Inside a gripper's head an air cylinder of 3,016 N swings by about 9° between the front and rear walls, and one of these brackets on each wall holds its pivot. From the head's middle, at the height of its flap shafts, the pivot lies 32 mm to the right and 30 mm up, on a flanged bush 14 mm outside and 9 mm long for a 12 mm pin; the 6 mm wall has 9 mm holes for M8 screws, put in from outside, at 52 mm to each side and 68 mm up, and at 27 mm to each side and 3 mm up. On the front wall, two stop angles also lean against the bracket's sides, 63 mm from the middle and between 55 and 68 mm up, with about 1.4 kN each; 80 brackets a year.

Each bracket takes half the thrust, 1,508 N, which is 14 MPa on the bush. A flat plate does this: S235, 10 mm thick, laser-cut. Its thickness gives the M8 screws 10 mm of thread, so no nuts are needed behind it, where the cylinder swings.

The outline keeps 11 mm from the four screws' centres and 22 mm from the pivot's. At the two upper screws I keep the sides straight for 13 mm, at 63 mm from the middle, so the stop angles bear on a flat and not on a corner.

The pivot is off centre, yet front and rear can be the same piece. It isn't turned round for the rear wall; only the bush goes in from the other face. For that reason the reamed 14 mm hole is countersunk by 1 mm on both faces, to clear the radius under the bush's flange.

CAD program (FreeCAD, mm):

```python
"""Cylinder bracket."""

import math
import FreeCAD as App
import Part
from FreeCAD import Vector


def polar(r, degrees):
    return r * math.cos(math.radians(degrees)), r * math.sin(math.radians(degrees))


BRACKET_SCREWS = [(52, 68), (-52, 68), (-27, 3), (27, 3)]
BRACKET_T, BRACKET_EDGE, BRACKET_FLAT = 10, 11, 13
TRUNNION_AT = (32, 30)
BUSH_OD = 14
BUSH_SINK = 1  # for the radius under the bush's flange, on both faces as the brackets are alike


def round_cornered(circles):
    """The outline that a band takes round circles (x, y, radius), given anticlockwise."""
    following = circles[1:] + circles[:1]
    outs = []
    for (x0, y0, r0), (x1, y1, r1) in zip(circles, following):
        outs.append(math.degrees(math.atan2(y1 - y0, x1 - x0) - math.acos((r0 - r1) / math.hypot(x1 - x0, y1 - y0))))
    edges = []
    for (x0, y0, r0), (x1, y1, r1), out, next_out in zip(circles, following, outs, outs[1:] + outs[:1]):
        centre = Vector(x1, y1, 0)
        a = Vector(x0, y0, 0) + Vector(*polar(r0, out))
        b = centre + Vector(*polar(r1, out))
        middle = centre + Vector(*polar(r1, out + (next_out - out) % 360 / 2))
        c = centre + Vector(*polar(r1, next_out))
        edges.append(Part.LineSegment(a, b).toShape())
        edges.append(Part.Arc(b, middle, c).toShape())
    return Part.Face(Part.Wire(edges))


BRACKET_JIG = [(x, y, 8) for x, y in BRACKET_SCREWS] + [(*TRUNNION_AT, BUSH_OD)]  # x, y, diameter


def cylinder_bracket_outline():
    (a, b, c, d) = [(x, y, BRACKET_EDGE) for x, y in BRACKET_SCREWS]
    flat = lambda x, y, r: (x, y - BRACKET_FLAT, r)  # the stop angles bear here
    return round_cornered([a, b, flat(*b), c, d, (*TRUNNION_AT, 2 * BRACKET_EDGE), flat(*a)])


bracket = cylinder_bracket_outline().extrude(Vector(0, 0, BRACKET_T))
for x, y, d in BRACKET_JIG:
    bracket = bracket.cut(Part.makeCylinder(d / 2, BRACKET_T + 2, Vector(x, y, -1)))

bush_edges = [e for e in bracket.Edges if isinstance(e.Curve, Part.Circle) and math.isclose(e.Curve.Radius, BUSH_OD / 2)]
bracket = bracket.makeChamfer(BUSH_SINK, bush_edges)

result = bracket
Part.show(result)
```
